We need the foot of a bench-mounted robot arm, 200 a year. It holds the first joint, which turns about a vertical axis. Heights count from the bench.

- Below: a 3 mm closing plate, 140 mm across, with M3 screws on a 122 mm circle at 20, 160, 200 and 340°. Through it come four M6 bench bolts on a 115 mm circle at 45° and two 5 mm pins on the 122 mm circle at 0 and 180°.
- Joint unit: flange 82 mm across and 28 mm long, its front face at 107 mm; below it a 63 mm body reaches down to 23 mm, and its plugs to 19 mm. Eight M4 × 30 screws on a 72 mm circle, first at 22.5°, enter 7 mm below the flange; a 3 mm dowel sits at 180°.
- Panel socket: M20 × 1.5, flange 35 mm, centred 25 mm up, facing out at −90°, its seat 63 mm from the axis.

Loads: 138 N m tipping, 107 N m twist. Dry indoor use. Stay inside a 160 mm circle.

The shape is a hollow cone with a deep seat, bosses and a side opening. At 200 a year that suits a sand casting in A356, milled only where something mates.

The cone runs from 140 mm at the foot to 109 mm at the top, with a 4.5 mm wall. Inside, a sleeve with a 3.5 mm wall surrounds the 82 mm bore. It ends in an 8 mm ledge, which gives the M4 screws their 7 mm of thread. The dowel hole is blind, so the pin can't drop onto the electronics below.

Opposite M6 bolts stand 115 mm apart. When the arm tips along that line, 138 N m pulls about 1.2 kN on one of them. They get 12 mm of thread in bosses tied to the wall.

The socket sits in a 36 mm recess on a 6 mm pad. Four shallow flutes run up the outside. They are 2.5 mm deep and would leave only 2 mm of wall, so a rib stands behind each, 12 mm wide and reaching in to 53 mm from the axis. Ribs 2 mm shallower would run out into the tapering wall 82 mm up, where only 2.8 mm is left, and ribs 9 mm wide would leave 3 mm along their sides at mid-height, which is thin for sand casting. These keep at least 3.5 mm behind the whole flute.

CAD program (CadQuery, mm):

```python
"""Base."""

import math
import cadquery as cq

WALL = 3.5
CAST_FILLET = 2
LEAD_IN = 0.5
PITCHES = {2: 0.4, 2.5: 0.45, 3: 0.5, 4: 0.7, 6: 1, 20: 1.5}
DOWEL_D = 3
DOWEL_DEPTH = 3.5
MOUNT_AT = 22.5

GEAR_R, FLANGE_L = 41, 28
MOUNT_R, MOUNT_SCREW_D, LEDGE = 36, 4, 8
MOTOR_R = 31.5
LEDGE_R = MOTOR_R + 0.5

FOOT_R, FOOT_T, FOOT_SEAM, BASE_TOP, BASE_TOP_R, BASE_WAIST_R = 70, 3, 0.7, 107, 54.5, 64.2
FLUTE_LOW, FLUTE_HIGH, FLUTE_DEPTH, FLUTE_R = 21.5, 98.5, 2.5, 8
SOCKET_Z = 25
SOCKET_FACE = -63
SOCKET_RECESS_D = 36
SOCKET_THREAD = 20
BASE_WALL, BASE_ROOF = 4.5, 100
FOOT_BOLT_R, FOOT_BOLT, FOOT_BOLT_DEPTH = 57.5, 6, 12  # four M6 on a 115 circle, from below
FOOT_PIN_D = 5
FOOT_PIN_DEPTH = 6
FOOT_SMALL_R = 61
FOOT_SCREW = (3, 10)
FOOT_SCREW_AT = (20, 160, 200, 340)


def turned(points):
    """A turned shape, from the (r, z) corners of its half section."""
    return cq.Workplane("XZ").polyline(points).close().revolve(360, (0, 0, 0), (0, 1, 0))


def polar(r, angle):
    return r * math.cos(math.radians(angle)), r * math.sin(math.radians(angle))


def blind_hole(d, depth, tapped=True, above=0.5):
    """A tapped or reamed hole; the drill runs on past it and ends in its point."""
    core, floor = drill_for(d, tapped) / 2, -depth - run_on(d, tapped)
    point = floor - core / math.tan(math.radians(59))
    return turned([(0, point), (core, floor), (core, -depth), (d / 2, -depth), (d / 2, above), (0, above)]).val()


def dowel_hole():
    """A blind hole that keeps its dowel from dropping through; it is reamed down to the drill's point."""
    core = drill_for(DOWEL_D, tapped=False) / 2
    point = -DOWEL_DEPTH - core / math.tan(math.radians(59))
    return turned([(0, point), (core, -DOWEL_DEPTH), (DOWEL_D / 2, -DOWEL_DEPTH), (DOWEL_D / 2, 0.5), (0, 0.5)])


def drill_for(d, tapped=True):
    return round(d - PITCHES[d], 2) if tapped else round(d - 0.2, 1)


def run_on(d, tapped=True):
    return 2 * PITCHES[d] if tapped else 0.8


def base_r(z):
    """The cone's radius: it bows out between foot and top."""
    t = (z - FOOT_T) / (BASE_TOP - FOOT_T)
    return FOOT_R + (BASE_TOP_R - FOOT_R) * t + 4 * t * (1 - t) * (BASE_WAIST_R - (FOOT_R + BASE_TOP_R) / 2)


def cone(top, wall=0):
    low, middle, high = [(base_r(z) - wall, z) for z in (FOOT_T, (FOOT_T + top) / 2, top)]
    return (
        cq.Workplane("XZ")
        .moveTo(0, FOOT_T)
        .lineTo(*low)
        .threePointArc(middle, high)
        .lineTo(0, top)
        .close()
        .revolve(360, (0, 0, 0), (0, 1, 0))
    )


def base_body():
    middle = (FLUTE_LOW + FLUTE_HIGH) / 2
    path = cq.Edge.makeThreePointArc(
        *[cq.Vector(base_r(z) + FLUTE_R - sunk, 0, z)
          for z, sunk in ((FLUTE_LOW, 0), (middle, FLUTE_DEPTH), (FLUTE_HIGH, 0))]
    )
    torus = cq.Solid.makeTorus(path.radius(), FLUTE_R, path.arcCenter(), cq.Vector(0, 1, 0))
    flute = cq.Workplane(obj=torus).intersect(
        cq.Workplane("XY").box(100, 40, BASE_TOP + 5, centered=(False, True, False))
    )
    body = cone(BASE_TOP)
    for angle in (45, 135, 225, 315):
        body = body.cut(flute.rotate((0, 0, 0), (0, 0, 1), angle))
    return body


def base_room():
    """Inside the cone, round the sleeve that holds J1, the bosses of the foot and the socket's pad."""
    ledge = BASE_TOP - FLANGE_L - LEDGE
    sleeve_r = GEAR_R + WALL
    share = 2 / math.hypot(0.7, BASE_TOP - ledge)
    sleeve = turned([
        (0, ledge),
        (sleeve_r - 2, ledge),
        (sleeve_r + 0.7 * share, ledge + (BASE_TOP - ledge) * share),
        (sleeve_r + 0.7, BASE_TOP),
        (0, BASE_TOP),
    ])
    room = cone(BASE_ROOF, BASE_WALL).cut(sleeve).faces(">Z").edges().fillet(CAST_FILLET)

    bolt_bosses = (
        cq.Workplane("XY")
        .polarArray(FOOT_BOLT_R + 5, 45, 360, 4)
        .slot2D(24, 14)
        .extrude(FOOT_BOLT_DEPTH + 10)
    )
    small_bosses = (
        cq.Workplane("XY")
        .pushPoints([
            cq.Location((0, 0, 0), (0, 0, 1), angle) * cq.Location((FOOT_SMALL_R + 4, 0, 0))
            for angle in (0, 180, *FOOT_SCREW_AT)
        ])
        .slot2D(18, 10)
        .extrude(15)
    )
    # ribs behind the flutes, which keep at least 3.5 mm of metal there
    ribs = (
        cq.Workplane("XY")
        .polarArray(FOOT_R, 45, 360, 4)
        .rect(2 * (FOOT_R - base_r(ledge) + BASE_WALL + 4), 12)
        .extrude(BASE_TOP)
        .edges("|Z")
        .fillet(2)
    )
    socket_pad = (
        cq.Workplane("XZ", origin=(0, -FOOT_R, SOCKET_Z))
        .circle(SOCKET_RECESS_D / 2 + 2.5)
        .extrude(-(FOOT_R + SOCKET_FACE + 6))
    )
    return room.cut(bolt_bosses).cut(small_bosses).cut(ribs).cut(socket_pad)


def gear_seat():
    """The seat and the ledge that take a module, from the place of its front face."""
    return turned([
        (0, 1), (GEAR_R + LEAD_IN, 1), (GEAR_R + LEAD_IN, 0), (GEAR_R, -LEAD_IN), (GEAR_R, -FLANGE_L),
        (LEDGE_R, -FLANGE_L), (LEDGE_R, -FLANGE_L - LEDGE - 1), (0, -FLANGE_L - LEDGE - 1),
    ])


base = base_body()
base = base.cut(turned([(FOOT_R - FOOT_SEAM, FOOT_T), (FOOT_R + 1, FOOT_T), (FOOT_R + 1, FOOT_T + FOOT_SEAM + 1)]))
base = base.cut(base_room())

# the module's seat, its screws and its dowel
base = base.cut(gear_seat().translate((0, 0, BASE_TOP)))
base = base.cut(
    cq.Workplane("XY", origin=(0, 0, BASE_TOP - FLANGE_L))
    .polarArray(MOUNT_R, MOUNT_AT, 360, 8)
    .circle(MOUNT_SCREW_D / 2)
    .extrude(-(LEDGE + 1))
)
base = base.cut(dowel_hole().translate((-MOUNT_R, 0, BASE_TOP - FLANGE_L)))

# the socket's recess and thread
socket = cq.Workplane("XZ", origin=(0, SOCKET_FACE, SOCKET_Z))
base = base.cut(socket.circle(SOCKET_RECESS_D / 2).extrude(8))
socket = cq.Workplane("XZ", origin=(0, SOCKET_FACE, SOCKET_Z))
base = base.cut(socket.circle(SOCKET_THREAD / 2).extrude(-8))

# the foot's holes, from below
foot = cq.Plane(origin=(0, 0, FOOT_T), xDir=(1, 0, 0), normal=(0, 0, -1))
for hole, angles, r in (
    (blind_hole(FOOT_BOLT, FOOT_BOLT_DEPTH), (45, 135, 225, 315), FOOT_BOLT_R),
    (blind_hole(FOOT_PIN_D, FOOT_PIN_DEPTH, tapped=False), (0, 180), FOOT_SMALL_R),
    (blind_hole(FOOT_SCREW[0], FOOT_SCREW[1] - 1.5), FOOT_SCREW_AT, FOOT_SMALL_R),
):
    base = base.cut(
        cq.Workplane(foot)
        .pushPoints([polar(r, angle) for angle in angles])
        .eachpoint(lambda loc: hole.moved(loc), useLocalCoordinates=True)
    )

result = base
```
